A rating plate, flat and 120 x 85 mm, has to be carried on the round wall of an upright air tank. Give it a flat seat.

The wall is steel, 5 mm thick, with a 305 mm outside radius. The plate is centred 1,200 mm above the floor with its long side level. A gauge is screwed in 250 mm above the plate's centre, so keep within 170 mm of width and 130 mm of height. The seat may stand up to 25 mm off the wall. People lean on the plate: take 500 N at its middle. The floor and tank get hosed, and the space behind the seat has to be coated and must not hold water. 3,000 a year.

A flat plate would touch a round tank along one line only, so the seat needs two legs that reach back to the wall. I make a channel, open at top and bottom, so powder gets in behind it and water runs out.

The face is 140 x 100 mm. Between the bends 130 mm is flat, enough for the 120 mm plate. It stands 15 mm off the wall at the middle, and the legs reach 22.6 mm back from the face. They run parallel to the tank's axis, so their ends are plain straight edges that meet the wall along their full 100 mm for welding.

The sheet is 2.5 mm S235. With 500 N at mid-span and the ends taken as hinged, the bending stress is about 165 MPa. A 2 mm sheet would reach about 259 MPa, above the steel's yield of 235.

The blank is laser cut and both legs are bent on a press brake. The legs are long enough for the die.

CAD program (build123d, mm):

```python
"""Plate bracket. A channel with its face on z = 0 and its legs toward the shell."""

from math import sqrt
from build123d import *

TANK_R = 305
BRACKET_W, BRACKET_H, BRACKET_T = 140, 100, 2.5
BRACKET_FACE = TANK_R + 15
BRACKET_ROOT = sqrt(TANK_R**2 - (BRACKET_W / 2 - BRACKET_T) ** 2)

with BuildPart() as bracket:
    with BuildSketch(Plane.XZ):
        with Locations((0, BRACKET_W / 2)):
            RectangleRounded(BRACKET_W, BRACKET_W, 2 * BRACKET_T)
        offset(amount=-BRACKET_T, mode=Mode.SUBTRACT)
    extrude(amount=BRACKET_H / 2, both=True)
    split(bisect_by=Plane.XY.offset(BRACKET_FACE - BRACKET_ROOT), keep=Keep.BOTTOM)

result = bracket.part
```
